- Closes the belly of a small toy aircraft and holds in its 10 g cell. A child opens it with one thumb and no tool.
- Origin on the ground below the centre; +y is the tail; mm.
- Opening: 31 wide, y -23 to the tail at 21, corners R6. It runs out through the tail, where it is open up to the upper shell's edge at z 16.2. The belly surface is near z 5.5.
- Four fixed lugs: tips at x ±13.9, pointing inward from the side walls; y -12 and 8; 2.0 long; z 8.6 to 9.6.
- Front wall of the bay: 0.95 thick, with a window 5.4 wide above a sill at z 11.45.
- Cell: 20 wide, underside at z 8.5.
- A loose connector lies behind y -18.85; don't touch it.
- It must stay shut in 1.5 m falls.
- Yearly need: 200,000.

The lugs suggest a door that slides, because hooks over them carry the cell's weight and leave the catch only the job of stopping the slide. Four hooks reach about 1 mm over the lugs. After 2.5 mm of travel toward the tail they are clear and the door drops.

A 5 mm wide tongue passes through the front window, and its barb hangs 0.45 mm down behind the sill. The tongue stands on the thumb scoop, so pressing the scoop lifts the barb. At full travel it is still 0.45 mm short of the connector. Its hold in a fall is to be tested.

I mould it in ABS, which can flex that little at the front end. Walls are 1.0 mm, 0.8 mm under the scoop. The hook grooves face sideways and need two slides in the mould. The tongue's front face is at y -22.75, just ahead of the door's edge below it, which reaches y -22.73. With the face at y -22.6 there would be a 0.13 mm step under the tongue, and that would lock in the mould. Two runners stop just under the cell, and small ribs in the scoop give the thumb grip.

CAD program (build123d, mm):

```python
"""Battery door."""

import math
from functools import cache
from build123d import *

MOTOR_XY = 32.5
ARM = MOTOR_XY * math.sqrt(2)
SEAM = 16.2  # the level joint between the shells
WALL = 1.0
INNER_WALL = 0.95
DRAFT = 1.0
PLAY = 0.1  # a side, between moulded pieces
BODY_HALF, BODY_FLARE, BODY_FRONT, BODY_TAIL = 22.2, 0.03, -26.2, 21.0
PLAN_FULL, BACK_FULL, BELLY_FULL, FULL_GAIN = 2.7, 3.7, 4.5, 0.045  # 2 is an ellipse, more is squarer; the gain is per mm toward the tail
BACK_HIGH, BACK_PEAK_Y, BACK_FALL_X, BACK_FALL_Y = 9.4, -6, 66, 39
BELLY_DEEP, BELLY_FALL = 10.7, 56
ARM_HALF, ARM_HIGH, ARM_DEEP, ARM_ROOT = 2.9, 3.1, 3.8, 26
RIDGE_R, RIDGE_TOP, RIDGE_PEAK_Y, RIDGE_BEND, RIDGE_SPREAD, RIDGE_END, RIDGE_FULL = 7.9, 28.6, -13.5, 59, 0.018, 8, 2.45
ARM_BLEND, RIDGE_BLEND, POD_BLEND = 3.4, 1.1, 1.2
SKIN_LEAN = 0.035  # draft at the seam
CHEEK, FLANK, TAIL = (13, -24.5), (22, 0), (0, 21)  # where the lofts of arms and nose meet at the seam
POD_R = 5.4
NOSE_Y, NOSE_Z = -27.9, 18.5
BAY_HALF, BAY_FRONT, BAY_CORNER, BELLY_Z = 15.5, -23.0, 6, 5.0
DOOR_GAP = 0.2
LUG_YS, LUG_X, LUG_L, LUG_Z = (-12, 8), 13.9, 2.0, 8.6
SILL_Z, TONGUE_W, DOOR_BARB = 11.45, 5, 0.5
SCOOP_Y, SCOOP_SIZE, SCOOP_Z, SCOOP_TILT, SCOOP_WALL, SCOOP_RAMP = -22, (8.8, 9.1), 8.5, 9, 0.8, 35
GRIP_RIBS = [(-18.6, 7.4), (-17.1, 6.0), (-15.6, 4.2), (-14.1, 2.4)]  # y, length
DOOR_SLITS = [(2.7, -13.5, 17), (6.0, -15.5, 40)]  # x, y, angle
DOOR_HOLE, DOOR_DIMPLE = (5.3, -7.2), (6.0, -3.4)
CELL_Z = 8.5


def blend(radius, *gaps):
    """Joins shapes, each given by its distance from a point, with a fillet that grows with radius."""
    least = min(gaps)
    return least - radius * math.log(sum(math.exp((least - gap) / radius) for gap in gaps))


def skin_gap(x, y, h, side, pods):
    """How far outside the skin a point lies that is h above (side 1) or below (side -1) the seam."""
    up = side > 0
    high = BACK_HIGH / (1 + (x / BACK_FALL_X) ** 2 + ((y - BACK_PEAK_Y) / BACK_FALL_Y) ** 2) if up else BELLY_DEEP / (1 + (y / BELLY_FALL) ** 2)
    full = (BACK_FULL if up else BELLY_FULL) + FULL_GAIN * y
    plan = ((x / (BODY_HALF + BODY_FLARE * y)) ** PLAN_FULL + abs((2 * y - BODY_FRONT - BODY_TAIL) / (BODY_TAIL - BODY_FRONT)) ** PLAN_FULL) ** (1 / PLAN_FULL)
    size = (plan ** full + (h / high) ** full) ** (1 / full) + 1e-9
    cushion = (size - 1) / (math.hypot((plan / size) ** (full - 1) / BODY_HALF, (h / high / size) ** (full - 1) / high) + 1e-9)
    arms = [math.hypot(across / math.sqrt(2), h * ARM_HALF / (ARM_HIGH if up else ARM_DEEP)) - ARM_HALF + max(ARM_ROOT - along / math.sqrt(2), 0) ** 2 / 20
            for along, across in ((x + y, x - y), (x - y, x + y))]
    crest, lift = max(RIDGE_TOP - (y - RIDGE_PEAK_Y) ** 2 / (2 * RIDGE_BEND) - NOSE_Z, 1), NOSE_Z - SEAM
    rise = max(h - lift, 0) * RIDGE_R / crest if up else math.sqrt(h * h + 2 * h * lift)
    square = 2 + (RIDGE_FULL - 2) * math.exp(-((y - RIDGE_PEAK_Y) / 10) ** 2) * up  # above the seam its shoulders are squarer
    ridge = math.hypot(((x / (1 + RIDGE_SPREAD * (y - NOSE_Y))) ** square + rise ** square) ** (1 / square), max(y - RIDGE_END, 0)) - RIDGE_R
    gap = blend(RIDGE_BLEND, blend(ARM_BLEND, cushion, *arms), ridge)
    if pods:  # a stub inside each pod, onto which the arm flares
        stub_r, stub_h = POD_R - 0.45, 7 if up else 8
        gap = blend(POD_BLEND, gap, stub_r * (((math.hypot(x - MOTOR_XY, abs(y) - MOTOR_XY) / stub_r) ** 4 + (h / stub_h) ** 4) ** 0.25 - 1))
    return gap + SKIN_LEAN * h


def reach(start, way, side, inset, step=0.7):
    """How many times way leads from start to the skin, or to the face that lies inset inside it."""
    def beyond(t):
        x, y, h = (a + t * b for a, b in zip(start, way))
        point = (abs(x), y, abs(h))
        gap = skin_gap(*point, side, not inset)
        if not inset or gap < -3:
            return gap > 0
        slope = math.hypot(*(skin_gap(*(v + 0.01 * (i == k) for i, v in enumerate(point)), side, False) - gap for k in range(3))) / 0.01
        return gap + inset * slope > 0
    far = step
    while not beyond(far):
        far += step
    near = far - step
    for _ in range(22):
        middle = (near + far) / 2
        near, far = (near, middle) if beyond(middle) else (middle, far)
    return near


@cache
def half_section(x, y, heading, side, inset):
    """The skin's outline in an upright plane, from over (x, y) down to the seam."""
    c, s, steps = math.cos(heading), math.sin(heading), 12
    wide, high = reach((x, y, 0), (c, s, 0), side, inset), reach((x, y, 0), (0, 0, 1), side, inset)

    def point(k):
        turn = math.pi / 2 * k / steps
        way = (c * wide * math.sin(turn), s * wide * math.sin(turn), high * math.cos(turn))
        t = reach((x, y, 0), way, side, inset, 0.1)
        return Vector(x + t * way[0], y + t * way[1], SEAM + side * t * way[2])
    points = [point(k) for k in range(steps + 1)]
    ends = [(point(0.05) - points[0]) * 20, (points[-1] - point(steps - 0.05)) * 20]
    return Edge.make_spline(points, ends, parameters=list(range(steps + 1)), scale=False)


def limb(angle, length, count, roots, waist, ease, side, inset):
    """The faces of an arm or of the nose: a loft from the body's centre outward, through sections that start as a V between two roots and end square."""
    along, sections = Vector(1, 0).rotate(Axis.Z, angle), []
    for k in range(count + 1):
        part = k / count - 0.6 * math.sin(math.tau * k / count) / math.tau
        foot, sweep, halves = along * length * part, abs(1 - part) ** ease, []
        for root in map(Vector, roots):
            ahead = along * root.dot(along)
            aside = root - ahead
            aim = ahead * sweep + aside.normalized() * (waist + (aside.length - waist) * sweep ** ease)
            halves.append(half_section(round(foot.X, 9), round(foot.Y, 9), round(math.atan2(aim.Y, aim.X), 9), side, inset))
        sections.append(Wire([halves[0].reversed(), halves[1]]))
    end = Face(Wire([*sections[-1].edges(), Edge.make_line(halves[0] @ 1, halves[1] @ 1)]))
    return [*Shell.make_loft(sections).faces(), end]


@cache
def skin(side, inset=0):
    """Body, arms and nose above (1) or below (-1) the seam, as one solid; with inset, the room inside."""
    faces = limb(-45, ARM - 2, 30, (CHEEK, FLANK), ARM_HALF, 1.5, side, inset) + limb(45, ARM - 2, 30, (FLANK, TAIL), ARM_HALF, 1.5, side, inset)
    faces += [face.mirror(Plane.YZ) for face in faces]
    faces += limb(-90, 0.1 - NOSE_Y - inset, 16, (CHEEK, (-CHEEK[0], CHEEK[1])), RIDGE_R, 1, side, inset)
    rim = [edge for face in faces for edge in face.edges() if all(abs((edge @ t).Z - SEAM) < 1e-4 for t in (0, 0.5, 1))]
    whole = Solid(Shell([*faces, Face(Wire(rim))]))
    nose_face = Location((0, NOSE_Y + inset, SEAM), (-side * DRAFT, 0, 0))
    return whole - nose_face * Pos(-CHEEK[0], -2, -15) * Solid.make_box(2 * CHEEK[0], 2, 30)


def drafted(x0, x1, y0, y1, root, tip, corner=0):
    """A rib or block that has these sizes at the height tip and grows toward root by the draft."""
    with BuildPart() as part:
        for z, grow in ((root, abs(tip - root) * math.tan(math.radians(DRAFT))), (tip, 0)):
            with BuildSketch(Plane.XY.offset(z)), Locations(((x0 + x1) / 2, (y0 + y1) / 2)):
                wide, long = abs(x1 - x0) + 2 * grow, abs(y1 - y0) + 2 * grow
                RectangleRounded(wide, long, corner + grow) if corner else Rectangle(wide, long)
        loft(ruled=True)
    return part.part


def both_sides(*solids):
    return [*solids, *(solid.mirror(Plane.YZ) for solid in solids)]


def bay(grow, top):
    """The battery bay's outline, which runs out at the tail and narrows upward by the draft."""
    lean = (top - BELLY_Z) * math.tan(math.radians(DRAFT))
    half = BAY_HALF + grow - lean
    return drafted(-half, half, BAY_FRONT - grow + lean, BODY_TAIL + 12, BELLY_Z, top, BAY_CORNER + grow - lean)


SCOOP_PLANE = Plane((0, SCOOP_Y, SCOOP_Z), x_dir=(1, 0, 0), z_dir=Vector(0, 0, 1).rotate(Axis.X, -SCOOP_TILT))
HOOK_X, HOOK_TOP = LUG_X - 2 * PLAY, LUG_Z + 2 * WALL + 0.05


def scoop(wall):
    """The thumb's hollow, with a ramp all round; with wall, its back inside the door."""
    with BuildPart() as part:
        for drop in (0, 3):
            grow = wall * math.tan(math.radians(SCOOP_RAMP / 2)) + drop / math.tan(math.radians(SCOOP_RAMP))
            with BuildSketch(SCOOP_PLANE.offset(wall - drop)):
                Ellipse(SCOOP_SIZE[1] + grow, SCOOP_SIZE[0] + grow, rotation=90)
        loft(ruled=True)
    return part.part


@cache
def door_recesses():
    """Thumb scoop with its ribs, vents and dimples."""
    with BuildPart() as part:
        add(scoop(0))
        for y, length in GRIP_RIBS:
            with Locations(SCOOP_PLANE.location * Pos(0, y - SCOOP_Y, 0.1) * Rot(0, 90, 0)):
                Cylinder(0.4, length, mode=Mode.SUBTRACT)
        with BuildSketch(Plane.XY.offset(BELLY_Z)):
            for side in (1, -1):
                with Locations(*[Location((side * x, y), -side * angle) for x, y, angle in DOOR_SLITS]):
                    SlotOverall(2.7, 1.0)
                with Locations((side * DOOR_HOLE[0], DOOR_HOLE[1])):
                    RectangleRounded(1.9, 1.9, 0.5)
        extrude(amount=4)
        for x, y in (DOOR_HOLE, DOOR_DIMPLE):
            centre = SEAM - reach((x, y, 0), (0, 0, 1), -1, 0) + 0.2 - 5
            radius = 5 if (x, y) == DOOR_DIMPLE else 5.15
            add(both_sides(Pos(x, y, centre) * Rot(0, 90, 0) * Solid.make_sphere(radius)))
    return part.part


def hook_grooves(to_x=BAY_HALF + 1):
    """The hooks hang on the lugs, with play underneath and a lead-in."""
    under, over = LUG_Z - 2.5 * PLAY, LUG_Z + WALL + 0.02
    with BuildPart() as groove:
        with BuildSketch(Plane.YZ.offset(HOOK_X)):
            mouth, end = -LUG_L / 2 - 0.3, LUG_L / 2 + 2 * PLAY
            Polygon((mouth, under), (end, under), (end, over), (mouth + 0.8, over), (mouth, over + 0.4), align=None)
        extrude(amount=to_x - HOOK_X)
    return [Pos(0, y) * groove.part for y in LUG_YS]


@cache
def door_inside():
    """The door's edge and inner side, with stock left toward the outside."""
    with BuildPart() as part:
        add(bay(-DOOR_GAP, SEAM - DOOR_GAP))
        add(skin(-1, WALL), mode=Mode.SUBTRACT)
        add(scoop(SCOOP_WALL) & bay(-DOOR_GAP - 0.3, SEAM))
        add(both_sides(drafted(7.4, 8.4, -10, 11, BELLY_Z + 0.2, CELL_Z - 0.03)))  # runners under the cell
        for y in LUG_YS:
            add(both_sides(drafted(HOOK_X - INNER_WALL, BAY_HALF - 0.55, y - LUG_L / 2, y + LUG_L / 2 + 1.1, BELLY_Z + 0.2, HOOK_TOP)))
        add(both_sides(*hook_grooves()), mode=Mode.SUBTRACT)
    return part.part


def door_catch():
    """A tongue whose barb drops behind the sill; a thumb on the scoop lifts it."""
    # the tongue's front face lies just ahead of the door's edge below it, so that no step locks in the mould
    edge, sill, under = BAY_FRONT + DOOR_GAP + 0.05, BAY_FRONT - INNER_WALL - 1.5 * PLAY, SILL_Z + 0.05
    with BuildPart() as part:
        with BuildSketch(Plane.YZ):
            Polygon((edge, SILL_Z - 2), (edge + INNER_WALL, SILL_Z - 2.3), (edge + INNER_WALL, under + INNER_WALL), (sill - 1.1, under + INNER_WALL), (sill - 1.1, under + 0.1),
                    (sill - 0.35, under - DOOR_BARB), (sill - 0.15, under - DOOR_BARB), (sill, under), (edge, under), align=None)
        extrude(amount=TONGUE_W / 2, both=True)
    return part.part


with BuildPart() as door:
    add(door_inside())
    add(skin(-1), mode=Mode.INTERSECT)
    add(door_catch())
    add(door_recesses(), mode=Mode.SUBTRACT)

result = door.part
```
